It joins a carbon tube, 22 mm outside and 18 mm inside, to a ball joint on a fast-moving robot. From the ball's centre, the tube begins 85.5 mm along the rod, with its axis 3 mm away from the stud's side. The ball sits in a plastic liner of 29 mm diameter that reaches from 2 mm on the stud's side to 10 mm behind the centre; the liner clips through a 22 mm hole in a wall 2.5 mm thick. A 6 mm pin crosses the rod 54 mm from the centre and 4 mm toward the stud. Two springs, one on each end of the pin, pull it toward the stud's side with about 130 N each. The stud swings 50 degrees, so nothing near the ball may pass the liner's front. The rod pulls and pushes with 1,300 N. Keep it light. 2,000 a year.

Most of the shape is round about the rod's axis, so I turn it from 6061-T6 bar, then mill two flats and bore the socket across.

The head is a 36 mm ball shape. The front flat lies level with the liner's front, to let the stud swing, and the back flat leaves the 2.5 mm wall with its 22 mm hole. Beside the 29 mm bore remain walls of 2 to 3.5 mm. They carry 1,300 N at roughly 18 N/mm2 on average.

An 18 mm neck joins the head to a 24 mm body. The spigot is 17.7 mm thick and 30 mm long, which leaves 0.15 mm all round for adhesive. The bond sees 1,300 / 1,668 mm2 = 0.8 N/mm2. It is bent too: the springs give 260 N x 54 mm = 14 Nm, and the 3 mm offset adds 1,300 N x 3 mm = 4 Nm. These 18 Nm load the adhesive with up to 6 x 18,000 / (17.7 x 30 x 30) = 7 N/mm2 at the spigot's ends, so it must be a toughened structural epoxy. The bored spigot bends at 18,000 / 429 mm3 = 42 N/mm2, far below the 275 N/mm2 or so at which 6061-T6 yields. A 12 mm bore from that end takes out weight and stops short of the pin.

The pin's hole starts 7 mm off the body's axis, on a slope of 36 degrees, so the drill needs a guide there.

The model, in FreeCAD:

```python
"""Rod end. The ball's centre is the origin; z runs along the rod and x toward the stud."""

from math import radians, tan
import FreeCAD as App
import Part
from FreeCAD import Vector

TUBE_BORE = 18
ROD_OFFSET = 3
END_HEAD, END_NECK, END_D, END_L, END_SPIGOT, END_BACK, END_STEP = 36, 18, 24, 85, 30, 12.5, 22
LINER_D = 29
LINER_L = 10
SOCKET_LIP = 2                      # the seat follows the ball past its centre: the liner clicks on, and the rod end then keeps it shut
END_OPENING = 22
SPRING_AT = 54
SPRING_PIN_D = 6
SPRING_IN = 4                       # the pins stand inboard of the balls, so that the springs keep the rods from rolling
DRILL_POINT = 140


def half_section(*points):
    """The half section (r, z) of a round piece."""
    corners = [Vector(x, 0, z) for x, z in points]
    return Part.Face(Part.makePolygon(corners + corners[:1]))


def facing(point, normal):
    return App.Placement(Vector(*point), App.Rotation(Vector(0, 0, 1), Vector(*normal)))


def bore(piece, mouth, d, depth, lead=0, point=False):
    """The piece with a hole in it, with a lead-in chamfer and a drill's point if asked for."""
    r, tip = d / 2, point * d / 2 / tan(radians(DRILL_POINT / 2))
    rim = [(r + lead, 0), (r, -lead)] if lead else [(r, 0)]
    section = half_section((0, 0), *rim, (r, -depth), (0, -depth - tip))
    tool = section.revolve(Vector(0, 0, 0), Vector(0, 0, 1), 360)
    return piece.cut(tool.transformed(mouth.toMatrix()))


NECK_BLEND = 2.5
END_CONE, END_BORE, END_BORE_L, SPIGOT_D = (24, 36), 12, 44, TUBE_BORE - 0.3

neck, r, spigot, end = END_NECK / 2, END_D / 2, SPIGOT_D / 2, END_L + END_SPIGOT
blank = half_section((0, 0), (neck, 0), (neck, END_CONE[0]), (r, END_CONE[1]), (r, END_L), (spigot, END_L), (spigot, end - 1),
                     (spigot - 1, end), (0, end)).revolve(Vector(0, 0, 0), Vector(0, 0, 1), 360)
blank = blank.fuse(Part.makeSphere(END_HEAD / 2)).removeSplitter()
blank = blank.makeFillet(NECK_BLEND, [e for e in blank.Edges if not e.Degenerated and isinstance(e.Curve, Part.Circle)
                                      and abs(e.Curve.Radius - neck) < 0.01 and e.Curve.Center.z < END_CONE[0] - 1])
blank = bore(blank, facing((0, 0, end), (0, 0, 1)), END_BORE, END_BORE_L, point=True)

rod_end = blank.translated(Vector(-ROD_OFFSET, 0, 0))
width = END_HEAD + 2
rod_end = rod_end.cut(Part.makeBox(END_HEAD, width, 50, Vector(SOCKET_LIP, -width / 2, END_STEP - 50)))
rod_end = rod_end.cut(Part.makeBox(END_HEAD, width, 50, Vector(-END_BACK - END_HEAD, -width / 2, END_STEP - 50)))
mouth = facing((SOCKET_LIP, 0, 0), (1, 0, 0))
rod_end = bore(rod_end, mouth, LINER_D, SOCKET_LIP + LINER_L, lead=0.4)
rod_end = bore(rod_end, mouth, END_OPENING, SOCKET_LIP + END_BACK)
rod_end = bore(rod_end, facing((SPRING_IN, r, SPRING_AT), (0, 1, 0)), SPRING_PIN_D, END_D)

result = rod_end.removeSplitter()
Part.show(result)
```
